- The rear squeegee of a floor scrubber has a curved rubber blade. This part backs the blade's upper edge and holds it to the beam above.
- Beam: flat stainless plate, 9.5 thick. Its underside is the height datum.
- Blade: 4 thick, 60 high, 836 wide across its front face. Its top edge touches the beam's underside. Its front face follows a 490 mm radius and lies against this part.
- Six M5 screws come from behind, through a clamp strip and the blade, 15.5 below the datum. They are 20.1° apart on the arc, three each side of the middle.
- At least 27 mm of the blade's lower edge must stay free to bend.
- Suction of up to 0.15 bar presses the blade forward.
- Always wet, with detergent and grit. One per machine, 400 machines a year.

Constant water and a stainless beam settle the material: 304, left uncoated. The part is a flat strip, cut by laser, rolled to the blade's radius, then tapped.

It is 4.76 mm thick, so each M5 thread has about six turns and no nuts are needed in the suction channel. It stands 29.5 mm high. It reaches the beam, where it is welded on in short stitches, and ends 14 mm below the screws. That leaves 31 mm of blade to bend.

The strip spans 776 mm across, about 895 mm along the arc, and runs 17 mm past the last screws. The blade's soft tips reach further out, with only the clamp strip behind them. Suction loads it lightly: 0.015 N/mm² × 60 mm is 0.9 N per millimetre of length.

The part in FreeCAD (millimetres):

```python
"""Rear rib. The beam's underside is at z = 105.47, and +Y is to the rear."""

import FreeCAD as App
import Part
from FreeCAD import Vector
from math import asin, cos, degrees, radians, sin

HEAVY = 9.53
PLATE = 4.76
PANEL = 1.9


def polar(radius, angle, centre=(0, 0)):
    return centre[0] + radius * cos(radians(angle)), centre[1] + radius * sin(radians(angle))


def drill(piece, places, d, depth, above=1):
    """Holes in the piece, from places (at, way) whose way points out of the work."""
    holes = [Part.makeCylinder(d / 2, depth + above, at + way * above, way * -1) for at, way in places]
    return piece.cut(holes)


BLADE_T = 4
BEAM_TOP = 115
BEAM_SCREW_Z = 90
BEAM_LOW = BEAM_TOP - HEAVY
REAR_ARC = (490, 438, 418)
STRIP_END = 388


def on_arc(arc, out, angle, z=0):
    radius, crown, _ = arc
    return Vector(*polar(radius + out, 90 + angle, (0, crown - radius)), z)


def blade_screws(arc):
    """Through clamp strip and blade, into the rib."""
    half, out = degrees(asin(STRIP_END / arc[0])) - 2, BLADE_T + PANEL
    angles = [half * (2 * k / 5 - 1) for k in range(6)]
    return [(on_arc(arc, out, a, BEAM_SCREW_Z), on_arc(arc, 1, a) - on_arc(arc, 0, a)) for a in angles]


def band(arc, near, far, half, low, high):
    """A curved strip between two distances from an arc, out to a half width."""
    radius, crown, _ = arc
    angle = degrees(asin(half / radius))
    inner, outer = radius + min(near, far), radius + max(near, far)
    face = Part.Face(Part.makePolygon([
        Vector(inner, 0, low),
        Vector(outer, 0, low),
        Vector(outer, 0, high),
        Vector(inner, 0, high),
        Vector(inner, 0, low),
    ]))
    face.rotate(Vector(0, 0, 0), Vector(0, 0, 1), 90 - angle)
    strip = face.revolve(Vector(0, 0, 0), Vector(0, 0, 1), 2 * angle)
    return strip.translated(Vector(0, crown - radius, 0))


screw_d = 5
screw_length = 12
beyond = 4

curved = band(REAR_ARC, 0, -PLATE, STRIP_END, BEAM_SCREW_Z - 14, BEAM_LOW)
curved = drill(curved, blade_screws(REAR_ARC), screw_d, screw_length + beyond)

result = curved
Part.show(result)
```
